Two cable trunks and an air tube leave the top of a robot's turret and loop over to its arm. They are held at the turret's edge in a block clamp, and this part carries that clamp.

Datum: midway between two M8 threads, 46 mm apart and 15 deep, in a level flat on the turret.

- Clamp: 76 mm wide, 32 deep. It sits level, its underside 63 mm above the flat and its centre 43 mm outward, toward the arm. Two M5 screws, 56 mm apart, come from above.
- The M8 screws, with heads and lock washers of Ø13, are tightened from straight above.
- The loop moves with every cycle. If it snags, it may pull 300 N in any direction.
- Dusty hall. 400 a year.

The clamp sits higher than the threads and to one side, so a Z does the job: foot, upright and shelf from one strip. A C shape would put the shelf over the M8 screws; here the key comes straight down.

The strip is 76 mm wide, like the clamp, and 5 mm thick. In the worst direction, a snag of 300 N acts on the cables 83 mm from the screws and makes 25 N m. Across the two 9 mm holes 58 mm of width remain, so that is about 104 MPa, far below S355's yield. The thickness comes from the threads: the shelf is tapped M5 right through, so no nuts are needed.

It is cut by laser and bent twice, with an inside radius of 7.5 mm. The upright stands 15 mm from the screws, so the bend ends 1 mm short of their heads. That is only 3 mm from the edges of the 9 mm holes, and bending would pull them oval, so these two are left out of the laser's cut and drilled after bending. The shelf reaches 61 mm outward, 2 mm past the clamp.

CAD program (build123d, mm):

```python
"""Turret bracket."""

import math
from dataclasses import dataclass
from build123d import *

HERE = Location()
DRILL_POINT = 0.3  # of the diameter, 118 degrees
PITCH = {3: 0.5, 4: 0.7, 5: 0.8, 6: 1, 8: 1.25, 10: 1.5, 12: 1.75}
TAP_DRILL = {3: 2.5, 4: 3.3, 5: 4.2, 6: 5, 8: 6.8, 10: 8.5, 12: 10.2}
CLEAR = {3: 3.4, 4: 4.5, 5: 5.5, 6: 6.6, 8: 9, 10: 11, 12: 13.5}


@dataclass(frozen=True)
class Holes:
    """Like holes. Each place lies on the face, with its Z pointing out of the metal."""

    places: list
    d: float
    depth: float
    kind: str = "through"  # or tapped, tapped through, reamed, flat
    counterbore: tuple = ()  # diameter, depth
    countersink: float = 0
    fine: float = 0  # the pitch, if it isn't coarse
    passage: float = 0  # how deep the drill goes, if it runs on into a room

    @property
    def pitch(self):
        return self.fine or PITCH.get(self.d, 1)

    @property
    def drill_d(self):
        if "tapped" in self.kind:
            return self.d - self.fine if self.fine else TAP_DRILL[self.d]
        return self.d - 0.2 if self.kind == "reamed" else self.d

    @property
    def drill_depth(self):
        return self.passage or self.depth + {"tapped": math.ceil(2 * self.pitch), "reamed": 2}.get(self.kind, 0)

    def section(self):
        r, core = self.d / 2, self.drill_d / 2
        mouth = [(r, 0)]
        if self.counterbore:
            mouth = [(self.counterbore[0] / 2, 0), (self.counterbore[0] / 2, -self.counterbore[1]), (r, -self.counterbore[1])]
        if self.countersink:
            mouth = [(self.countersink / 2, 0), (r, r - self.countersink / 2)]
        floor = [(0, -self.depth)]
        if self.kind in ("tapped", "reamed"):
            floor = [(core, -self.depth), (core, -self.drill_depth), (0, -self.drill_depth - DRILL_POINT * self.drill_d)]
        return [(0, 1), (mouth[0][0], 1), *mouth[1 - bool(self.countersink):], (r, -self.depth), *floor]


def on_top(z, points=((0, 0),), frame=HERE):
    return [frame * Pos(x, y, z) for x, y in points]


def outline(corners, plane=Plane.XY):
    """A face through corners (x, y) or (x, y, radius)."""
    points, stops = [Vector(*c[:2]) for c in corners], []
    for k, corner in enumerate(corners):
        here, radius = points[k], corner[2] if len(corner) > 2 else 0
        back, on = (points[k - 1] - here).normalized(), (points[(k + 1) % len(points)] - here).normalized()
        half = math.radians(back.get_angle(on)) / 2
        reach = radius / math.tan(half) if radius else 0
        crown = here + (back + on).normalized() * (radius / math.sin(half) - radius) if radius else None
        stops.append((here + back * reach, crown, here + on * reach))
    edges = []
    for (start, crown, end), following in zip(stops, stops[1:] + stops[:1]):
        edges += [Edge.make_three_point_arc(start, crown, end)] if crown else []
        edges.append(Edge.make_line(end, following[0]))
    return Face(Wire(edges)).moved(plane.location)


def turned(corners, angle=360):
    """A solid of revolution about Z through corners (r, z) or (r, z, radius)."""
    return Solid.revolve(outline(corners, Plane.XZ), angle, Axis.Z)


def machine(*features):
    """Cuts seats and holes into the piece that is being built."""
    add([place * cutter for feature in features for cutter in [turned(feature.section())] for place in feature.places], mode=Mode.SUBTRACT)


BRACKET_SCREWS = [(-23, 0), (23, 0)]
BRACKET_T = 5
BRACKET_WIDTH = 76
SADDLE_SCREWS = [(-28, 0), (28, 0)]
TURRET_BRACKET_HEIGHT = 63
STAND_FOOT = 20
STAND_REACH = 61
FOOT_HOLES = Holes(on_top(BRACKET_T, BRACKET_SCREWS), CLEAR[8], BRACKET_T)


def bend_radius(t):
    return 1.5 * t if t > 3 else t


def strip(path, t, plane):
    """The section of bent sheet: one face follows the path, the other lies t to its left."""
    points, near, far = [Vector(*p) for p in path], [], []
    for k, here in enumerate(points):
        into, on = (here - points[k - 1] if k else points[1] - here).normalized(), (points[k + 1] - here if k + 1 < len(points) else here - points[k - 1]).normalized()
        other, turn = here + Vector(0, 0, 1).cross(into + on) * (t / (1 + into.dot(on))), into.cross(on).Z
        near.append((here.X, here.Y, 0 if abs(turn) < 1e-6 else bend_radius(t) + t * (turn > 0)))
        far.append((other.X, other.Y, 0 if abs(turn) < 1e-6 else bend_radius(t) + t * (turn < 0)))
    return outline(near + far[::-1], plane)


def saddle_taps(place):
    return Holes(on_top(0, SADDLE_SCREWS, place), 5, BRACKET_T, "tapped through")


def stand_top(height):
    return Pos(0, 18 - STAND_REACH, height)


def stand(height, *holes):
    with BuildPart() as bracket:
        path = [(-STAND_REACH, height - BRACKET_T), (-STAND_FOOT, height - BRACKET_T), (-STAND_FOOT, 0), (16, 0)]
        extrude(strip(path, BRACKET_T, Plane.YZ), BRACKET_WIDTH / 2, both=True)
        machine(FOOT_HOLES, saddle_taps(stand_top(height)), *holes)
    return bracket.part


result = stand(TURRET_BRACKET_HEIGHT)
```
